- One of two rear corner posts that carry the roof of a balance's glass shield. The corners are mirror images.
- Datum: x from the shield's middle, y rearward from the pan's axis, z up from the bench, in mm.
- Lower seat at z = 85.5, upper seat at z = 324. Both neighbours have a 2.5 thick floor there with a 4.5 hole at (80.7, 81). Each floor is the bottom of a socket, 3.5 deep below and 6 deep above, open toward the door. It follows the post's outline with 0.25 play and keeps the post from turning on its screw.
- A side door slides past with its inner face at x = 87.
- The rear pane's front face is at y = 87, out to x = 76.
- The door's stop knob, 10 across, spans x = 80 to 87 at z = 148. It must be stopped at y = 59.
- Keep outside x = 70, to leave the chamber free.
- Loads: roof under 5 N; a side door shoved against the post with 20 N; the top door's shove, 10 N rearward at the upper seat.
- Wiped with water and ethanol. 8,000 a year.

A constant section 238.5 mm long, needed 8,000 times, suits an extrusion: 6063-T6, sawn, tapped and anodised.

The section is 27.5 mm deep. Its front face lies at y = 59 and stops the knob. It is 7.8 mm wide there and 14 mm at the rear, so the inner side slopes away from the chamber. It clears the door by 0.6 mm and the rear pane by 0.5 mm.

The front part is hollow with 1.6 mm walls. The rear part is solid round a 3.3 mm port, which runs the whole length and is the tapping hole for M4. Both ends are threaded 12 mm deep, so an M4 x 12 screw through the 2.5 mm floor engages 9.5 mm. With both ends alike, the post turned end for end fits the other corner.

The 10 N at the top bends it most: 10 × 238.5 = 2385 N mm if only the lower end holds it. The two long walls alone keep that near 6 MPa.

CAD program (build123d, mm):

```python
"""Post. x and y are as in the brief; z = 0 is at mid-length, 204.75 above the bench."""

from math import radians, tan
from build123d import *

SIDES = (1, -1)
CUT = Mode.SUBTRACT
UP = (Align.CENTER, Align.CENTER, Align.MIN)
TAP_DRILL = {3: 2.5, 4: 3.3, 6: 5}
POST_Y = (59, 86.5)
POST = [(86.4, POST_Y[0]), (86.4, POST_Y[1]), (72.4, POST_Y[1]), (72.4, 83), (78.6, POST_Y[0])]
POST_Z, POST_WALL, POST_PORT = (85.5, 324), 1.6, (80.7, 81)


def boss(places, d, z0, z1, draft=1.0, mode=Mode.ADD):
    """Round bosses or cored holes, d across at z0, widening toward z1."""
    radii = d / 2, d / 2 + abs(z1 - z0) * tan(radians(draft))
    with Locations(*[(x, y, min(z0, z1)) for x, y in places]):
        if draft:
            Cone(*(radii if z1 > z0 else radii[::-1]), abs(z1 - z0), align=UP, mode=mode)
        else:
            Cylinder(d / 2, abs(z1 - z0), align=UP, mode=mode)


def post_outline(grow=0.0):
    with BuildSketch(mode=Mode.PRIVATE) as outline:
        Polygon(*POST, align=None)
        if grow:
            offset(amount=grow, kind=Kind.INTERSECTION)
        fillet(outline.vertices(), max(1.2 + grow, 0.6))
    return outline.sketch.face()


def post_section():
    """Hollow in front, with a screw port in its solid rear part."""
    with BuildSketch(mode=Mode.PRIVATE) as section:
        add(post_outline())
        with BuildSketch(mode=CUT) as hollow:
            Polygon(*POST, align=None)
            offset(amount=-POST_WALL, kind=Kind.INTERSECTION)
            with Locations((POST_PORT[0], POST_PORT[1] - 3.6)):
                Rectangle(30, 20, align=(Align.CENTER, Align.MIN), mode=CUT)
            fillet(hollow.vertices(), 0.8)
        with Locations(POST_PORT):
            Circle(TAP_DRILL[4] / 2, mode=CUT)
    return section.sketch.face()


half = (POST_Z[1] - POST_Z[0]) / 2
with BuildPart() as post:
    extrude(post_section(), half, both=True)
    for s in SIDES:
        boss([POST_PORT], 4, s * half, s * (half - 12), 0, CUT)

result = post.part
```
